Three photocells watch cartons on a conveyor, each on its own bracket. That makes 120 brackets a year.

Take the centreline of the horizontal mounting groove as datum.
- The groove is in a flat vertical face and takes M8 slot nuts. One screw holds the bracket.
- The photocell is a threaded barrel, M18 × 1, weighing 30 g. It points squarely through the bracket at the conveyor, 134 mm above the groove. Its lock nut is 24 mm across flats.
- The beam passes between belt and guide rail, and must be adjustable up and down by at least 10 mm.
- At one position the groove's rail ends 19 mm beside the screw, and the bracket should not stand out past it.
- The only loads are the cable's tug and vibration. The hall is damp.

A flat plate does the whole job, because groove face and photocell axis are square to each other. It is laser-cut from 10 mm aluminium and anodised, with no bends.

The thickness is there for the thread. The photocell screws straight into the plate with ten turns of M18 × 1, which sets its depth, and one lock nut holds it. Thinner sheet would need a nut on each side.

A vertical slot, 9 mm wide with 30 mm between its end centres, gives ±15 mm of height on the single M8 screw.

The stem is 26 mm wide, which leaves 8.5 mm beside the slot. The head widens to 34 mm, so there are 8 mm of metal round the thread and the lock nut bears fully. At 17 mm each side of the screw line, the bracket stays inside the rail's end. Corners are rounded for wiping hands.

The part in build123d (millimetres):

```python
"""Photocell bracket. y points up, and y = 0 lies 28 above the groove's centreline."""

from build123d import *

CLEAR = {5: 5.5, 6: 6.6, 8: 9, 10: 11, 12: 13.5, 14: 15.5, 16: 17.5, 20: 21}
SLOT_PROFILE_Z = -28
STOP_Z = 106
EYE_T = 10
CUT = Mode.SUBTRACT


def outline(points):
    """A sketch through corners (x, y) or (x, y, radius)."""
    corners = [p[:2] for p in points]
    if sum(a[0] * b[1] - a[1] * b[0] for a, b in zip(corners, corners[1:] + corners[:1])) < 0:
        corners.reverse()
    with BuildSketch(mode=Mode.PRIVATE) as sketch:
        Polygon(*corners, align=None)
        for x, y, radius in (p for p in points if len(p) == 3):
            fillet(sketch.vertices().sort_by_distance((x, y, 0))[0], radius)
    return sketch.sketch


def holes(d, places=((0, 0),), length=6000):
    """Holes along the z of each place, to both sides."""
    with Locations(*places):
        Cylinder(d / 2, length, mode=CUT)


def slots(d, length, places, angle=0):
    with BuildSketch(mode=Mode.PRIVATE) as sketch:
        with Locations(*places):
            SlotCenterToCenter(length, d, rotation=angle)
    extrude(sketch.sketch, 50, both=True, mode=CUT)


with BuildPart() as part:
    extrude(outline([(-13, -60, 5), (13, -60, 5), (13, 75, 5), (17, 85, 5), (17, STOP_Z + 18, 10), (-17, STOP_Z + 18, 10), (-17, 85, 5), (-13, 75, 5)]), EYE_T)
    holes(18, [(0, STOP_Z)])
    slots(CLEAR[8], 30, [(0, SLOT_PROFILE_Z)], 90)

result = part.part
```
